- Function: connects the load terminal of a changeover switch to two fixed contacts, one for each supply. Only one carries current at a time: 63 A.
- Datum: the switch's centre plane, the lower contact's seat, and the contacts' centre line in depth.
- Contacts: rivets with 1.9 mm shanks, 10.5 mm from the centre plane. Their seats lie at heights 0 and 15.8 mm and face each other.
- Terminal: a flat copper tongue stands 26.9 mm from the centre plane, at heights 1.95 to 5.45 mm. In depth it runs from 7.35 mm toward the floor to 1.45 mm toward the cover.
- Room: nothing nearer the centre plane than 7.75 mm or beyond 27 mm. From 9.9 mm outward the arms lie in slots 7 mm deep, centred on the datum. A rib below the upright stands 6.6 mm toward the floor.
- Each closed contact pushes its seat outward with 8.5 N.
- The whole pole may lose 1.8 W, in a closed board.
- Yearly need: 100,000.

One C-shaped strip serves both contacts, with no joint between them.

- **Material:** copper, stamped and bent in a progressive die. From the upper contact to the tongue is about 28 mm, so the loss is 63² x 1.75e-5 x 28 / 10.5 = 0.19 W. Brass would lose about 3.5 times as much.
- **Section:** 1.5 x 7 mm fills the slots and carries 6 A/mm².
- **Stiffness:** 8.5 N at 15.7 mm from the upright gives 133 N·mm / 2.6 mm³ = 51 MPa, even if no rib backs the arm.
- **Apron:** the tongue lies nearer the floor than the contacts do. An apron 12.6 mm long and 2.8 mm deep widens the welded lap from about 5 to 7.7 mm. It also keeps 7 mm of width beside a 6 x 2.8 mm notch in the opposite edge.
- **Bends:** 1.2 mm inside radius, 0.8 of the thickness.
- **Ends:** a 2 mm hole for each rivet, with small nicks and prongs at the edges.

The model, in build123d:

```python
"""Common conductor.

x = 0 is the switch's centre plane. y = 0 is the middle of the lower arm's thickness, 0.75 mm below the contact's seat.
z = 0 is the contacts' centre line, and z runs toward the cover.
"""

from build123d import *

PLAY = 0.2
PARTITION = 27
CONTACT_X = 10.5
TIP_HOLE = 2
COPPER = 1.5
COPPER_R = 1.2
ARM_W = 7
ARM_END = 7.8
LOW_ARM, HIGH_ARM, LEG_X = 4, 21.3, PARTITION - (PLAY + COPPER) / 2  # middles of the strips
PRONG_W, PRONG_H, NICK_W, NICK_H = 1.8, 1, 1.6, 0.6
NOTCH_W, NOTCH_H, APRON_W = 6, 2.8, 12.6


def formed(points, thick, radius, width):
    """A strip bent along a centre line in XY, its width about z = 0."""
    with BuildPart() as strip:
        with BuildLine():
            path = FilletPolyline(*points, radius=radius + thick / 2)
        with BuildSketch(Plane(points[0], x_dir=(0, 0, 1), z_dir=Vector(points[1]) - Vector(points[0]))):
            Rectangle(width, thick)
        sweep(path=path)
    return strip.part


COMMON_LINE = [(ARM_END, 0), (LEG_X, 0), (LEG_X, HIGH_ARM - LOW_ARM), (ARM_END, HIGH_ARM - LOW_ARM)]


def conductor(line):
    """A copper strip whose contact ends have two prongs, two nicks and the hole for the tip."""
    with BuildPart() as strip:
        add(formed(line, COPPER, COPPER_R, ARM_W))
        with Locations(*[p for p in line if p[0] == ARM_END]):
            Box(PRONG_W, COPPER, ARM_W + 2 * PRONG_H, align=(Align.MIN, Align.CENTER, Align.CENTER))
            with Locations(*[(PRONG_W + NICK_W / 2, 0, s * ARM_W / 2) for s in (-1, 1)]):
                Box(NICK_W, COPPER, 2 * NICK_H, mode=Mode.SUBTRACT)
        with Locations(Plane.XZ * Pos(CONTACT_X, 0)):
            Hole(TIP_HOLE / 2)
    return strip.part


with BuildPart() as common:
    add(conductor(COMMON_LINE))
    with Locations((LEG_X, (HIGH_ARM - LOW_ARM) / 2, ARM_W / 2)):
        Box(COPPER, NOTCH_W, 2 * NOTCH_H, mode=Mode.SUBTRACT)
        with Locations((0, 0, -ARM_W)):
            Box(COPPER, APRON_W, 2 * NOTCH_H)  # keeps the section under the notch

result = common.part
```
